Holds the motor of a robot's wrist joint in line with its reducer. Datum: the reducer's back face, z = 0, negative toward the motor; mm.
- Reducer: outside 79, centring bore 41, eight M4 screws on a 71 circle from 22.5°. They pass on into the link, whose seat lies at z = -4.
- Link: 79 bore in front of that seat, 64 behind it.
- Front bearing 17 x 26 x 5, from z = -7 to -2, with a spring washer 0.8 high in front of it that needs a stop.
- Winding 49.96 x 20, from z = -29 to -9, bonded in.
- Rear shield at z = -33: 2 long spigot, 49.96 across; four M3 screws on a 56 circle at 45°.
- A 1.6 sensor lead runs from the reducer to the rear on the 56 circle, at 0°.
- 70 Nm peak passes from reducer to link; the motor adds about 1 Nm.
- 800 a year.

The 70 Nm never reaches the cup: it crosses a 4 mm flange that the M4 screws squeeze between reducer and link. The rest of the piece only has to be accurate and carry away the motor's heat, so it is 6061, turned.

The winding's 50 mm bore and the bearing's 26 mm seat both open to the rear. They can be bored in one clamping, which keeps rotor and winding concentric. The other end is turned with a 40.98 mm spigot, 2 mm high, that centres the housing in the reducer.

The bearing seat is 5.8 mm deep, for the bearing and the 0.8 mm washer. A 1.2 mm lip backs the washer.

The cup is 62 mm across, 1 mm clear of the link all round. Its 6 mm wall takes the M3 threads and a 3 mm hole for the sensor lead, with 1.5 mm of metal on either side. That long hole is drilled from both ends to meet in the middle.

The part in OpenSCAD (millimetres):

```openscad
// Small motor housing.

$fn = 96;

SENSOR_LEAD_HOLE = 3;
WAVE_WASHER_GAP = 0.8;
REDUCER_PILOT_H = 2;

// z runs from the reducer's back face toward the output; the motor lies behind it
ring_d = 79;  // reducer's outer ring
ring_screws_circle = 71;
output_bore = 43;  // reducer's output
bearing_outside = 26;
bearing_width = 5;
stator_outside = 50;
stator_length = 20;
flange_t = 4;

pilot_d = output_bore - 2;
cup = stator_outside + 12;
cup_circle = stator_outside + 6;
front_wall = -bearing_width - 2;
stator_front = front_wall - 2;
stator_back = stator_front - stator_length;
cup_end = stator_back - 4;

RING_SCREWS = 8;
RING_SCREW_CLEARANCE = 4.5;  // M4
CUP_SCREWS = 4;
CUP_THREAD = 3;
CUP_THREAD_DEPTH = 9;
PITCH = 0.5;  // M3
DRILL_POINT = 0.3;  // in diameters
LINK_PLAY = 0.12;

eps = 0.01;

// A closed outline in which a point [r, z, c] becomes a chamfer of c.
function broken(points) =
    let (n = len(points))
    [for (k = [0 : n - 1])
        let (p = points[k], at = [p[0], p[1]])
        each len(p) > 2
            ? [for (step = [n - 1, 1])
                let (q = points[(k + step) % n], way = [q[0], q[1]] - at)
                at + way * p[2] / norm(way)]
            : [p]];

// Places its children evenly on a circle of diameter d.
module on_circle(d, count, start = 0) {
    for (k = [0 : count - 1])
        rotate([0, 0, start + 360 * k / count])
            translate([d / 2, 0, 0])
                children();
}

// A blind tapped hole, drilled three pitches deeper than its thread.
module tapped(thread, length) {
    d = thread - PITCH;
    depth = length + 3 * PITCH;
    rotate_extrude()
        polygon([
            [0, -eps], [thread / 2, -eps],
            [thread / 2, length], [d / 2, length],
            [d / 2, depth], [0, depth + DRILL_POINT * d]
        ]);
}

// Its spigot centres it in the reducer. A wave washer lies between its lip and the front bearing.
module housing_body() {
    seat = bearing_outside / 2;
    stator = stator_outside / 2;
    flange = (ring_d - LINK_PLAY) / 2;
    pilot = pilot_d / 2 - 0.01;
    lip = WAVE_WASHER_GAP - 2;

    rotate_extrude($fn = 192)
        polygon(broken([
            [seat - 1.5, 0],
            [pilot - 3, 0],
            [pilot - 3, REDUCER_PILOT_H],
            [pilot, REDUCER_PILOT_H, 0.4],
            [pilot, 0],
            [flange, 0, 0.3],
            [flange, -flange_t, 0.6],
            [cup / 2, -flange_t],
            [cup / 2, cup_end, 0.5],
            [stator, cup_end, 0.4],
            [stator, stator_front],
            [stator - 3, stator_front],
            [stator - 3, front_wall],
            [seat, front_wall, 0.4],
            [seat, lip],
            [seat - 1.5, lip]
        ]));
}

// Through the flange, then in the cup's rim.
module housing_bores() {
    on_circle(ring_screws_circle, RING_SCREWS, 180 / RING_SCREWS)
        translate([0, 0, -flange_t - 1])
            cylinder(d = RING_SCREW_CLEARANCE, h = flange_t + 2);

    translate([0, 0, cup_end])
        on_circle(cup_circle, CUP_SCREWS, 45)
            tapped(CUP_THREAD, CUP_THREAD_DEPTH);

    // The way for the torque sensor's lead
    translate([cup_circle / 2, 0, cup_end - 1])
        cylinder(d = SENSOR_LEAD_HOLE, h = 2 - cup_end);
}

difference() {
    housing_body();
    housing_bores();
}
```
